Two plywood side plates carry the tilting head of a small dart turret. This part ties their front ends together and sets the distance between them.

- Plates: 3 mm thick, inner faces 36 mm apart and parallel, each with a 6.4 mm hole on the common axis.
- Bolts: one nylon M6 x 16 from each side, with a 10 mm head.
- One bolt head also serves as a tilt stop and takes about 25 N sideways.
- The joint is opened whenever the head is taken apart.
- 50 a year, indoors. The head should stay light.

A round bar with a thread in each end sets the gap and takes both bolts, with no loose nuts between the plates. It is turned from 10 mm acetal rod, which is light and takes a cut M6 thread that can be reopened. The rod matches the bolt heads, so the plywood is clamped between equal faces.

The length is the gap itself, 36 mm, faced at both ends so that the plates stand parallel.

Each bolt loses 3 mm in the plywood and reaches 13 mm into the bar. The threads are 15 mm deep, so the bolts clamp before they bottom, and their tips stay 10 mm apart. A 5 mm tapping bore runs right through, which leaves 6 mm unthreaded in the middle. The wall outside the thread is 2 mm. A small countersink at each end starts the bolt.

The model, in build123d:

```python
"""Cradle spacer."""

from build123d import *

M6 = 6
M6_HOLE = 6.4
CRADLE_GAP = 36
SPACER_D = 10
SPACER_THREAD_L, M6_TAP_DRILL = 15, 5
ON_FLOOR = (Align.CENTER, Align.CENTER, Align.MIN)
length = CRADLE_GAP

with BuildPart() as bar:
    Cylinder(SPACER_D / 2, length, align=ON_FLOOR)
    Hole(M6_TAP_DRILL / 2)
    with Locations(Location((0, 0, length)), Location((0, 0, 0), (180, 0, 0))):
        CounterSinkHole(M6 / 2, M6_HOLE / 2, SPACER_THREAD_L, 90)

result = bar.part
```
